Needed: 3,000 gear wheels a year for the fine-focus reduction inside a microscope's knob, each driven by an acetal pinion and turning a steel spindle with up to 55 N mm. The pinion has 12 teeth of module 0.3, 20 degree pressure angle and a profile shift of +0.3; its axis is 12.45 mm away, and its teeth stand from 0.1 to 3.5 mm above the carrier plate on which both run. The spindle offers a 2.72 mm seat from 0.1 to 3 mm above the same plate, other parts leave a radius of 11.2 mm round it and a height of 3.2 mm, and the train is lightly greased and must run without wobble.

The pinion and the centre distance settle the tooth count: 2 x 12.45 / 0.3 - 12 = 71. A shift of -0.3 balances the pinion's +0.3, so the pair runs at its standard distance. The tips then reach 10.65 + 0.21 = 10.86 mm, inside the 11.2 mm allowed.

The blank is turned from brass and then hobbed. Brass cuts cleanly at this small module and runs well against acetal.

The teeth are 2.4 mm wide, from 0.4 to 2.8 mm. At 55 N mm the tooth force is 55 / 10.65 = 5.2 N, and the root stress about 5.2 / (2.4 x 0.3 x 0.4) = 18 MPa.

A 7 mm boss reaches down to 0.1 mm, so that only this small face can rub on the carrier and the teeth stay clear. The 2.7 mm bore presses on the 2.72 mm seat over 2.7 mm of length, which holds the wheel square without a key.

The model, in FreeCAD:

```python
"""Second wheel."""

from math import acos, cos, degrees, pi, radians, sin, tan

import FreeCAD as App
import Part
from FreeCAD import Vector

FINE_MODULE, SHIFT = 0.3, 0.3
LARGE = 71
SECOND_WHEEL = (FINE_MODULE, LARGE, 0.4, 2.8, -SHIFT)


def polar(r, angle, z=0):
    return Vector(r * cos(radians(angle)), r * sin(radians(angle)), z)


def gear(module, teeth, z0, z1, shift=0, phase=0):
    """Involute teeth, 20 degrees; one tooth points at phase."""
    angle, pitch_r = radians(20), module * teeth / 2
    base, root, tip = pitch_r * cos(angle), pitch_r + (shift - 1.25) * module, pitch_r + (shift + 1) * module
    middle = (root + tip) / 2

    def flank(r, k, side):
        roll = acos(base / r)
        half = (pi / 2 + 2 * shift * tan(angle) - 0.1) / teeth + tan(angle) - angle - tan(roll) + roll
        return polar(r, phase + 360 * k / teeth + side * degrees(half), z0)

    edges = []
    for k in range(teeth):
        edges += [
            Part.Arc(flank(root, k, -1), flank(middle, k, -1), flank(tip, k, -1)).toShape(),
            Part.LineSegment(flank(tip, k, -1), flank(tip, k, 1)).toShape(),
            Part.Arc(flank(tip, k, 1), flank(middle, k, 1), flank(root, k, 1)).toShape(),
            Part.LineSegment(flank(root, k, 1), flank(root, k + 1, -1)).toShape(),
        ]
    return Part.Face(Part.Wire(edges)).extrude(Vector(0, 0, z1 - z0))


wheel = Part.makeCylinder(7 / 2, SECOND_WHEEL[2] - 0.1, Vector(0, 0, 0.1))
wheel = wheel.fuse(gear(*SECOND_WHEEL)).removeSplitter()
wheel = wheel.cut(Part.makeCylinder(2.7 / 2, 10, Vector(0, 0, -5)))

result = wheel
Part.show(result)
```
